- Lets cold, thick oil past an engine's oil cooler, straight to the filter.
- Seat: the sharp edge of a reamed 12 mm bore in cast aluminium, at z = 0. The bore runs 15 mm deep below it; oil comes up through it.
- Above the seat: a chamber 17 mm across, closed at z = 15 by a steel spider with a hub 7.2 mm across and a 4.2 mm hole.
- Spring: 11 mm outside, 1 mm wire, resting on the spider; 16 N at 13 mm length.
- Must open near 1.4 bar and lift 3.5 mm, with a positive stop.
- Slight leakage when shut is harmless, as all the oil is filtered later.
- -40 to 150 °C; one per module, 100,000 a year.

Since a trace of leakage does no harm, a bare plastic cone on the bore's edge is enough, with no rubber. It is one moulding in PA6-GF30.

The cone is 45° and meets the edge at 12 mm, so the spring acts against 113 mm²: 16 N gives 1.4 bar. The head is 13.4 mm across, which leaves a ring of 86 mm² to the chamber's wall, about as much as the bore offers past the fins. It is 2 mm high, so the spring sits at its 13 mm length.

Crossed fins, 1.3 mm thick, reach 9 mm into the bore and guide it with about 0.3 mm of play; 5.5 mm is still engaged at full lift. On top a 7.5 mm cross centres the spring. It ends at z = 11.5 and strikes the spider's hub after 3.5 mm, spanning the hole.

The part in FreeCAD (millimetres):

```python
"""Cooler bypass poppet."""

import math
import FreeCAD as App
import Part
from FreeCAD import Vector

FLOOR_BORE = 12
FLOOR_SPRING_L = 13
RELIEF_POPPET_D = 13.4
RELIEF_HEAD = 2
LIFT = 3.5


def slope(degrees):
    return math.tan(math.radians(degrees))


def drafted(length, width, root, tip, draft):
    """A cross of two round-ended fins, length between end centres. They narrow from z = root to width at z = tip."""
    height = abs(tip - root)
    root_width = width + 2 * height * slope(draft)
    y = length / 2
    section = Part.makePolygon([
        Vector(-root_width / 2, -y, root),
        Vector(root_width / 2, -y, root),
        Vector(width / 2, -y, tip),
        Vector(-width / 2, -y, tip),
        Vector(-root_width / 2, -y, root),
    ])
    web = Part.Face(section).extrude(Vector(0, length, 0))
    end = Part.makeCone(
        root_width / 2, width / 2, height, Vector(0, y, root), Vector(0, 0, tip - root), 180
    )
    other_end = end.rotated(Vector(0, 0, 0), Vector(0, 0, 1), 180)
    fin = web.multiFuse([end, other_end]).removeSplitter()
    return fin.fuse(fin.rotated(Vector(0, 0, 0), Vector(0, 0, 1), 90)).removeSplitter()


def poppet(bore, spring_seat, *head):
    # One cross of fins runs in the seat's bore; the other centres the spring and ends the lift
    profile = Part.makePolygon([Vector(x, 0, z) for x, z in head + head[:1]])
    body = Part.Face(profile).revolve(Vector(0, 0, 0), Vector(0, 0, 1), 360)
    return body.multiFuse([
        drafted(bore - 2, 1.3, head[0][1], -9, 0.6),
        drafted(6.2, 1.3, head[-1][1], spring_seat - LIFT, 0.6),
    ]).removeSplitter()


# Its cone shuts on the edge of the reamed bore
r, cone = RELIEF_POPPET_D / 2, FLOOR_BORE / 2

result = poppet(
    FLOOR_BORE,
    RELIEF_HEAD + FLOOR_SPRING_L,
    (0, -0.2),
    (cone - 0.2, -0.2),
    (r, r - cone),
    (r - 0.05, RELIEF_HEAD),
    (0, RELIEF_HEAD),
)
Part.show(result)
```
